Cover one side of a pool robot and carry its handle; the same piece should serve both sides, 12,000 a year. x is from the robot's centre, y from its middle, z from the floor.

- Body studs, 9.9 mm at the tip, end at x = 198: (y, z) = (±52, 104), (±95, 48). Fixed 8 mm axles end there too, at (±165, 48). All are screwed from outside, 4.2 mm and M4.
- Pulley journal, 12 mm, x = 194.5 to 203, at (0, 135). The track on it spans x = 168 to 193; its lugs reach 33 mm from that axis, its teeth are 2.8 mm deep. They mustn't jump.
- The same track runs round wheels on the two axles, where its lugs reach 42 mm from the axle's centre, and under 28 mm guide rollers that turn on the upper studs. These rollers end at x = 194.7, and the plate must keep them on.
- Handle pin, 11 mm square, at z = 205, slides ±32 mm along y and lifts with 150 N. The arm on it, about 40 mm wide, must rest near level at both ends.
- Latch plate inside, on 3.5 mm screws at (±34, 229), with an 8 mm spring standing at z = 222; its 28 mm button rises at the top.

Limits: x = 166 to 208, above z = 185 only to 192. Chlorine, sun.

The plate is cover, bearing and lifting point in one, so it is an ASA moulding with 3 mm walls, drawn sideways. It is symmetrical fore and aft, and turned round it fits the other side.

Six sockets with chamfered mouths take studs and axles. A 12.3 mm bore holds the pulley's outer end, so the pulley is supported on both sides of the track.

Over the pulley a curved shroud stands less than 1 mm from the lugs. The teeth are 2.8 mm deep, so they can't leave the pulley when a brush jams.

A tower rises to z = 258. Its slot, 79 × 11.4 mm, lets the pin slide but not turn. The wall above the slot is over 40 mm high. The pin pulls outside it and so twists it too, which a lifting test must prove. Inside are the latch's screw bosses and the spring's seat; a notch in the top frees the button.

The shelf beside the tower lies 23 mm under the pin, where the arm comes to rest.

The model, in CadQuery:

```python
"""Side plate."""

import math
import cadquery as cq

WALL, THIN_WALL = 3, 2.5
DRAFT, PIN_DRAFT, SHUT_OFF = 1, 0.6, 3.5  # the last where the halves of a mould shut on each other
CORNER_R = 1.5
ROOT_R = 0.8
PILOT_35 = 2.8
CLEAR_42 = 4.5
PLAY = 0.3
ROLLER_Y, ROLLER_Z = 165, 48
AXLE_D, AXLE_X = 8, 198
TRACK_X0 = 168
TRACK_BAND = 3
TRACK_LUG = 4
SHROUD_GAP = 0.8
WHEEL_TEETH, WHEEL_R = 24, 36.5  # R on the track's pitch line
PULLEY_TEETH, DRIVE_Z = 18, 135
PULLEY_R = WHEEL_R * PULLEY_TEETH / WHEEL_TEETH
PULLEY_JOURNAL_D = 12
GUIDE_Y = 52
GUIDE_Z = 104
STUD_D = 10.6
STUDS = [(s * y, z) for y, z in ((GUIDE_Y, GUIDE_Z), (95, ROLLER_Z)) for s in (-1, 1)]  # carry the side plates
PLATE_X0, PLATE_X1, PLATE_CUT_X, PLATE_CUT_Y, PLATE_CUT_Z, SHELF_Z, TOWER_X, TOWER_Z = 166, 207, 195, 173, 94, 182, 188, 258
PLATE_OUTLINE = [(201, 14, 34), (201, 76, 30), (172, 98, 30), (122, 127, 14), (92, SHELF_Z, 9)]
TOWER_OUTLINE = [(86, 172, 8), (60, TOWER_Z, 18)]
PIVOT_Z = 205
PIVOT_D = 11
PIVOT_CORNER = 2
SKEW = 10
LATCH_X = 179.5
LATCH_GUIDE_Y = 34
LATCH_GUIDE_Z = 229
SPRING_Z = 222
BUTTON_Y = 14


def rect(u0, u1, v0, v1):
    return [(u0, v0), (u1, v0), (u1, v1), (u0, v1)]


def both_sides(half):
    return [*half, *((-c[0], *c[1:]) for c in reversed(half))]


def neighbours(corners):
    points = [cq.Vector(*c[:2]) for c in corners]
    return [(points[k - 1], p, points[(k + 1) % len(points)], corners[k][2] if len(corners[k]) > 2 else 0) for k, p in enumerate(points)]


def grown(corners, by):
    """The same outline, moved outward by so much."""
    sense = math.copysign(1, sum(p.cross(b).z for _, p, b, _ in neighbours(corners)))
    moved = []
    for a, p, b, r in neighbours(corners):
        into, onward = (p - a).normalized(), (b - p).normalized()
        n, m = (cq.Vector(t.y, -t.x) * sense for t in (into, onward))
        q = p + (n + m) * (by / (1 + n.dot(m)))
        moved.append((q.x, q.y, r and max(r + by * math.copysign(1, into.cross(onward).z * sense), 0.3)))
    return moved


def outline(x, corners):
    """A closed wire of lines and corner arcs."""
    path = cq.Workplane("YZ", origin=(x, 0, 0))
    for k, (a, p, b, r) in enumerate(neighbours(corners)):
        back, onward = (a - p).normalized(), (b - p).normalized()
        half = math.acos(back.dot(onward)) / 2
        reach = r / math.tan(half)
        start = p + back * reach
        path = path.lineTo(start.x, start.y) if k else path.moveTo(start.x, start.y)
        if r:
            middle = p + (back + onward).normalized() * (r / math.sin(half) - r)
            path = path.threePointArc(middle, p + onward * reach)
    return path.close().val()


def lean_in(length, draft):
    return abs(length) * math.tan(math.radians(draft))


def prism(start, end, corners, draft, edge=0):
    """An outline drawn out along x from start to end; it narrows by the draft, and its far edge may be rounded."""
    far = grown(corners, -lean_in(end - start, draft))
    solid = cq.Workplane(obj=cq.Solid.makeLoft([outline(start, corners), outline(end, far)], True))
    return solid.faces(">X").edges().fillet(edge) if edge else solid


def pins(start, end, d, points, draft):
    """Bosses or holes of diameter d at start; they narrow by the draft."""
    return cq.Workplane("XY").newObject([
        cq.Solid.makeCone(d / 2, d / 2 - lean_in(end - start, draft), abs(end - start), cq.Vector(start, y, z), cq.Vector(end - start, 0, 0))
        for y, z in points
    ])


def turned(profile, z):
    """A profile of (radius, place along the axis) revolved about an axis along x."""
    return cq.Workplane("ZX", origin=(0, 0, z)).polyline(profile).close().revolve(360, (0, 0, 0), (0, 1, 0))


def inside_corners(part, where):
    """The sharp inside corners of a piece, as far as their middles lie where asked."""
    solid, corners = part.solids().val(), []
    for edge in solid.Edges():
        middle = edge.positionAt(0.5)
        if edge.Length() < 0.01 or not where(middle):
            continue
        normals = [face.normalAt(middle).normalized() for face in edge.ancestors(solid, "Face").Faces()]
        if len(normals) == 2:
            n, m = normals
            # beside an inside corner, a step up from one face and behind the other lands in material
            if n.cross(m).Length > 0.5 and solid.isInside(middle + (n - m) * 0.02):
                corners.append(edge)
    return part.newObject(corners)


def level(at):
    """Tells whether a point lies in that plane."""
    return lambda point: abs(point.x - at) < 0.01


def plate_clearing():
    """What the side plate leaves open round the track; it cuts the sloping rim off square, and leans, as the steel shuts along it."""
    window = both_sides([(300, -100), (300, PLATE_CUT_Z + 300 - PLATE_CUT_Y), (PLATE_CUT_Y, PLATE_CUT_Z)])
    return prism(PLATE_CUT_X, PLATE_X0, window, -SHUT_OFF)


def button_notch():
    return prism(TOWER_X - WALL, PLATE_X0 - 1, rect(-BUTTON_Y - PLAY / 2, BUTTON_Y + PLAY / 2, TOWER_Z - 6, 400), -SHUT_OFF)


lower, tower = both_sides(PLATE_OUTLINE), both_sides(TOWER_OUTLINE)
rollers = [(s * ROLLER_Y, ROLLER_Z) for s in (-1, 1)]
screws = STUDS + rollers

plate = prism(PLATE_X0, PLATE_X1, lower, DRAFT, 5).union(prism(PLATE_X0, TOWER_X, tower, DRAFT, 4))
plate = plate.cut(prism(PLATE_X0, PLATE_X1 - WALL, grown(lower, -WALL), DRAFT, 2))
plate = plate.cut(prism(PLATE_X0, TOWER_X - WALL, grown(tower, -WALL), DRAFT, 1))
plate = inside_corners(plate, level(TOWER_X)).fillet(CORNER_R)
plate = plate.cut(plate_clearing())

# sockets for studs and axles, the pulley's outer bearing, and ribs
plate = plate.union(pins(PLATE_X1 - 1, PLATE_CUT_X, 15.6, screws, PIN_DRAFT))
plate = plate.union(pins(PLATE_X1 - 1, PLATE_CUT_X, 18.4, [(0, DRIVE_Z)], PIN_DRAFT))
plate = plate.union(prism(PLATE_X1 - 1, PLATE_CUT_X + 2, rect(6 - ROLLER_Y, ROLLER_Y - 6, ROLLER_Z - 0.9, ROLLER_Z + 0.9), PIN_DRAFT))
for y in (-GUIDE_Y, GUIDE_Y):
    plate = plate.union(prism(PLATE_X1 - 2.5, PLATE_CUT_X + 2, rect(y - 0.9, y + 0.9, 16.5, SHELF_Z - 2.5), PIN_DRAFT))
plate = inside_corners(plate, lambda p: p.x > PLATE_CUT_X + 1).fillet(ROOT_R)
plate = plate.cut(pins(PLATE_X1 + 1, AXLE_X + WALL, 9.6, screws, DRAFT))
plate = plate.cut(cq.Workplane("YZ", origin=(190, 0, 0)).pushPoints(screws).circle(CLEAR_42 / 2).extrude(PLATE_X1 - 190))
for points, d in ((STUDS, STUD_D - 0.4), (rollers, AXLE_D + 0.1)):
    plate = plate.cut(pins(AXLE_X, 194, d, points, -3))
    plate = plate.cut(pins(PLATE_CUT_X - 0.1, PLATE_CUT_X + 1, d + 2.3, points, 45))

# a shroud over the pulley keeps the track's teeth in mesh when a brush is held
r, x0, x1 = PULLEY_R + TRACK_BAND / 2 + TRACK_LUG + SHROUD_GAP, PLATE_X1 - 1, TRACK_X0 + 4
shroud = turned([(r - 0.2, x0), (r + 2.1, x0), (r + 1.8, x1), (r + 0.9, x1), (r + 0.1, x1 + 2)], DRIVE_Z)
plate = plate.union(shroud.intersect(prism(x0, x1, rect(-50, 50, DRIVE_Z + 6, SHELF_Z), DRAFT)))
plate = inside_corners(plate, level(PLATE_X1 - WALL)).fillet(ROOT_R)
journal_r = (PULLEY_JOURNAL_D + PLAY) / 2
plate = plate.cut(turned([(0, 194), (7.3, 194), (journal_r, PLATE_CUT_X + 0.6), (journal_r, PLATE_X1 - WALL), (0, PLATE_X1 - WALL)], DRIVE_Z))

# the handle's slot, and guides, spring seat and button notch of its latch
inner = LATCH_X - 5.3
guides = [(s * LATCH_GUIDE_Y, LATCH_GUIDE_Z) for s in (-1, 1)]
plate = plate.union(pins(TOWER_X - 1, inner, 7.6, guides, PIN_DRAFT))
seat = both_sides([(7, SPRING_Z - THIN_WALL), (7, SPRING_Z + 3), (4.4, SPRING_Z + 3), (4.4, SPRING_Z)])
plate = plate.union(prism(TOWER_X - 1, inner, grown(seat, 0.06), 0.5))
plate = plate.cut(pins(inner - 1, TOWER_X - 2.5, PILOT_35 + 0.15, guides, PIN_DRAFT))  # cored for thread-forming screws
slot_width = 2 * LATCH_X * math.tan(math.radians(SKEW)) + PIVOT_D + 5
slot = (
    cq.Workplane("YZ", origin=(TOWER_X - 4, 0, PIVOT_Z))
    .rect(slot_width, PIVOT_D + 0.4)
    .extrude(5)
    .edges("|X")
    .fillet(PIVOT_CORNER)
)
plate = plate.cut(slot).cut(button_notch())

result = plate
```
